An electromagnet shakes the rail of a screw feeder 120 times a second, and its core, of which 1,200 a year are needed, must guide the coil's flux to a steel armature 30 mm wide that stands 0.5 mm in front of the poles. From the pole faces and the coil's axis, the bobbin has a bore 10.1 mm square, reaches from 1 to 15 mm back and is 19.6 mm square over its flanges, and the core rests on a flat aluminium pad 5 mm below the axis, from 15.2 to 21.8 mm back. Two upright M3 threads in the pad lie 18.5 mm back, 6 mm to each side of the axis. The 620 turns carry pulses of 0.6 A, which must pull with 17 N at their crest, and the core shakes with its support in a dry cabinet.

An E shape suits one coil and a flat armature: the flux leaves by the middle leg and returns through both outer ones. The middle leg is 10 x 10 mm to fit the bobbin. The windows are 5 mm wide and 15 mm deep, so the flanges have 0.2 mm of room on each side. Outer legs of 5 mm share the flux equally and make the core 30 mm wide, like the armature.

Across two gaps of 0.5 mm, 620 x 0.6 A gives 0.47 T. On 200 mm² of poles that pulls with B²A/2μ₀ = 17 N.

The yoke is 7 mm thick because two 3.4 mm holes for the fixing screws pass through it. Beside a hole 3.6 mm remains, where the flux density rises to 0.47 x 5 / 3.6 = 0.65 T, still far from saturation.

Pulsing flux would drive eddy currents through a solid block, so the core is a bonded stack of laser-cut 0.5 mm sheets of M400-50A. The screws clamp the stack to its pad.

The part in build123d (millimetres):

```python
"""Magnet core."""

from build123d import *

CLEAR = {1.6: 1.8, 2: 2.4, 2.5: 2.9, 3: 3.4, 4: 4.5}  # clearance holes
CORE_Y = -6.2
CORE_W = 30
CORE_LEG = 10
CORE_WINDOW = 15
CORE_YOKE = 7
MAGNET_SCREW_X = (-6, 6)
CORE_SCREW_Y = CORE_Y + CORE_WINDOW + CORE_YOKE / 2
Z = Vector(0, 0, 1)
CUT = Mode.SUBTRACT
UP = (Align.CENTER, Align.CENTER, Align.MIN)


def facing(at, way, x_dir=None):
    """The place at a point whose z runs along way."""
    return Location(Plane(origin=at, x_dir=x_dir, z_dir=way))


def block(xs, ys, zs, mode=Mode.ADD):
    with Locations(tuple(sum(span) / 2 for span in (xs, ys, zs))):
        Box(*(abs(b - a) for a, b in (xs, ys, zs)), mode=mode)


def rods(points, way, d, length, mode=Mode.ADD):
    with Locations(*[facing(p, way) for p in points]):
        Cylinder(d / 2, length, align=UP, mode=mode)


def drill(points, way, d, depth):
    rods(points, way, d, depth, CUT)


def about(middle, size):
    return middle - size / 2, middle + size / 2


with BuildPart() as core:
    block(about(0, CORE_W), (0, CORE_WINDOW + CORE_YOKE), about(0, CORE_LEG))
    for k in (-1, 1):
        block((k * CORE_LEG / 2, k * CORE_LEG), (0, CORE_WINDOW), about(0, CORE_LEG), CUT)
    drill([(x, CORE_SCREW_Y - CORE_Y, -CORE_LEG / 2) for x in MAGNET_SCREW_X], Z, CLEAR[3], CORE_LEG)

result = core.part
```
